At the rear of a servo motor that is washed down, this part shields the encoder and carries its signal receptacle; it has to be removable on site. Measured rearward from the bracket's face, it meets a round pad of 73.96 mm, 5 mm high, with an O-ring round it, and four M4 threads on a 92 mm circle on the diagonals; the encoder and its wires reach 34.2 mm back and, at the two screwed eyes of its leaf spring, 35.5 mm out from the axis. The receptacle points up at 23 mm, with a 22 mm square flange, M2.5 screws on a 16 mm square and an 11.6 mm tail that needs a flat gasket, and the cover must stay within 70 mm of length and a 130 mm square for 5,000 motors a year.

A thin cup with ears and one flat pad is a typical die casting, so it is A380 with 1.5° of draft. It is 80 mm across and 38 mm long. The 2.8 mm end wall leaves 35.2 mm inside, 1 mm more than the wires need.

Apart from holes and notches, only the mounting face and the sealing places are machined. The mouth is bored to 74 mm to slide over the pad's O-ring, with a 30° lead-in so that the ring isn't cut.

The receptacle needs a flat face on a round wall, so a pad 25 mm wide is milled flat 42 mm above the axis. Its gasket recess is 17.4 mm across and 1.2 mm deep, inside the four screws. Their M2.5 holes end blind in the pad, so water can't follow the threads.

A greased O-ring holds a cover fast. Two of the four ears therefore have a 1.5 mm notch under their tips for a blade.

The model, in CadQuery:

```python
"""Encoder cover."""

from math import radians, tan
import cadquery as cq

PITCH = {2.5: 0.45, 3: 0.5, 4: 0.7, 5: 0.8}
CLEARANCE = {2.5: 2.9, 3: 3.4, 4: 4.5, 5: 5.5}
STOCK, DRAFT, CORE_DRAFT, MOULD_DRAFT, CAST_R = 0.6, 1.5, 3, 1, 1.5
FRAME_LEAD_IN = 0.8
PAD_D = 74
PAD_H = 5
CAP_PCD = 92
CAP_L, CAP_D, CAP_WALL, CAP_EDGE_R, CAP_EAR_R, CAP_EAR_T = 38, 80, 2.8, 4, 5.5, 5
PRY_R, PRY_H, PRY_ANGLES = 49.2, 1.5, (45, 225)  # a blade goes under the tips of two ears
CAP_PAD_W, CAP_PAD_Y, SIGNAL_Z, SIGNAL_HOLE_D, SIGNAL_THREAD = 25, 42, 23, 12, 4.6
SIGNAL_FLANGE = 22
SIGNAL_HOLES = 16
GASKET_SEAT = 1.2
SIGNAL_GASKET = (12.4, 16.2, 17.4)


def lean(height, angle=CORE_DRAFT):
    return height * tan(radians(angle))


def turned_part(points):
    """A round feature about Z, through (radius, z)."""
    return cq.Workplane("XZ").polyline(points).close().revolve(360, (0, 0, 0), (0, 1, 0))


def drill_depth(m, thread):
    return thread + 1.6 * PITCH[m]


def tapped(m, thread):
    """A blind tapped hole from z = 0 downward, with the point of a 140 degree drill."""
    core_r, depth = round(m - PITCH[m], 2) / 2, drill_depth(m, thread)
    return turned_part([(0, 0), (m / 2, 0), (m / 2, -thread), (core_r, -thread),
                        (core_r, -depth), (0, -depth - lean(core_r, 20))])


SIGNAL_TAIL = 8


def encoder_cover_casting():
    outer, inner, roof = CAP_D / 2, PAD_D / 2 - STOCK, CAP_L - CAP_WALL
    shell = (
        turned_part([(0, -STOCK), (outer, -STOCK), (outer - lean(CAP_L, DRAFT), CAP_L), (0, CAP_L)])
        .faces(">Z").edges().fillet(CAP_EDGE_R)
    )
    ears = (
        cq.Workplane("XY", origin=(0, 0, -STOCK))
        .polarArray(CAP_PCD / 2 - CAP_EAR_R, 45, 360, 4)
        .slot2D(4 * CAP_EAR_R, 2 * CAP_EAR_R)
        .extrude(CAP_EAR_T + STOCK, taper=CORE_DRAFT)
    )
    pad_l = SIGNAL_Z + SIGNAL_FLANGE / 2 + 1
    pad_y = CAP_PAD_Y + STOCK + lean(pad_l, MOULD_DRAFT)
    pad_profile = (
        cq.Sketch()
        .rect(CAP_PAD_W + 2 * lean(pad_l, MOULD_DRAFT), CAP_PAD_W / 2)
        .vertices().fillet(CAST_R)
    )
    pad = (
        cq.Workplane("XY", origin=(0, pad_y - CAP_PAD_W / 4, -STOCK))
        .placeSketch(pad_profile)
        .extrude(pad_l + STOCK, taper=MOULD_DRAFT)
    )
    core = (
        turned_part([(0, -STOCK), (inner, -STOCK), (inner - lean(roof, DRAFT), roof), (0, roof)])
        .faces(">Z").edges().fillet(CAST_R)
    )
    return (
        shell.union(ears).union(pad)
        .edges().filter(lambda e: e.geomType() == "HYPERBOLA" and e.Length() > SIGNAL_Z)
        .fillet(0.8)
        .cut(core)
    )


CAP_SEAT_L = PAD_H + 0.5
SIGNAL_SEAT = cq.Plane(origin=(0, CAP_PAD_Y, SIGNAL_Z), xDir=(1, 0, 0), normal=(0, 1, 0))

seat, c = PAD_D / 2, FRAME_LEAD_IN
spigot_seat = turned_part([(0, -2), (CAP_PCD, -2), (CAP_PCD, 0), (seat + lean(c, 30), 0), (seat, c), (seat, CAP_SEAT_L),
                           (seat - 1.5, CAP_SEAT_L + 1.5), (0, CAP_SEAT_L + 1.5)])
cap_holes = (
    cq.Workplane("XY")
    .polarArray(CAP_PCD / 2, 45, 360, 4)
    .circle(CLEARANCE[4] / 2)
    .extrude(CAP_L)
)
pry_slots = (
    cq.Workplane("XY")
    .polarArray(PRY_R, PRY_ANGLES[0], 360, len(PRY_ANGLES))
    .box(CAP_EAR_R, 3 * CAP_EAR_R, PRY_H, centered=(False, True, False))
)
signal_face = cq.Workplane(SIGNAL_SEAT).rect(CAP_PAD_W + 4, 2 * CAP_L).extrude(3)
signal_bore = cq.Workplane(SIGNAL_SEAT).circle(SIGNAL_HOLE_D / 2).extrude(-SIGNAL_TAIL)
gasket_seat = cq.Workplane(SIGNAL_SEAT).circle(SIGNAL_GASKET[2] / 2).extrude(-GASKET_SEAT)
signal_thread = tapped(2.5, SIGNAL_THREAD).val()
signal_threads = (
    cq.Workplane(SIGNAL_SEAT)
    .rarray(SIGNAL_HOLES, SIGNAL_HOLES, 2, 2)
    .eachpoint(lambda loc: signal_thread.moved(loc), True)
)

result = (
    encoder_cover_casting()
    .cut(spigot_seat)
    .cut(cap_holes)
    .cut(pry_slots)
    .cut(signal_face)
    .cut(signal_bore)
    .cut(gasket_seat)
    .cut(signal_threads)
)
```
